Each fuse holder in our solar box has a small lamp that lights when its fuse has blown. The lamp sits deep inside the hinged fuse carrier, and this part has to bring its light to the front as a red signal. There are six holders in a box, so 120,000 a year.

Take the carrier's front face as zero and measure inward. An elliptical opening, 2.4 x 6.2 mm, runs in to a shelf at 8.5 mm. The shelf is 1.5 mm thick and has a slot of 1.6 x 3 mm on the same axis. The surface of the lamp's circuit board crosses that axis at 14.9 mm, tilted 20 degrees, with a low LED on it.

The LED gets only 0.2 mA, so waste little light. The board is live at up to 550 V. A fingertip pressing on the front must not push the part inward, and it must not fall out when the carrier swings.

With 0.2 mA the LED is faint, so the part is a solid light pipe. If it ended at the shelf, more than 6 mm of air would lie between it and the board, and much of the light would spread sideways. A stem therefore goes through the slot and ends 13 mm behind the face, about 1.9 mm from the board, which leaves room for the LED.

The head is an ellipse of 2.2 x 6 mm, with 0.1 mm of play all round, and ends flush with the carrier's face. It is larger than the stem, so its shoulder rests on the shelf and takes a finger's push.

The stem is 1.68 mm thick in a 1.6 mm slot. That 0.08 mm of press holds the part without glue or a clip.

I mould it in clear red polycarbonate of V0 grade: it colours the light, insulates, and resists burning next to a 550 V circuit. Whether the signal shows in daylight is to be tested.

The model, in build123d:

```python
"""Window. y points out of the carrier, whose front face lies at y = 68; the front of the shelf, or sill, lies at y = 59.5."""

from build123d import *

SKIN = 1.5
NOSE_TOP = 58
CARRIER_FACE = 68
WINDOW = (1.2, 3.1)
PIPE_T, PIPE_W, PIPE_END = 1.6, 3, 55  # the window's stem leads the lamp's light


def light_pipe(play=0, tight=0, above=0):
    with BuildPart() as pipe:
        with BuildSketch(Plane.XZ.offset(-NOSE_TOP - SKIN)):
            Ellipse(WINDOW[0] - play, WINDOW[1] - play)
        extrude(amount=NOSE_TOP + SKIN - CARRIER_FACE - above)
        with BuildSketch(Plane.XZ.offset(-NOSE_TOP - SKIN)):
            Rectangle(PIPE_T + tight, PIPE_W)
        extrude(amount=NOSE_TOP + SKIN - PIPE_END)
    return pipe.part


with BuildPart() as window:  # a light pipe, pressed through the sill up to its shoulder
    add(light_pipe(play=0.1, tight=0.08), rotation=(0, 90, 0))

result = window.part
```
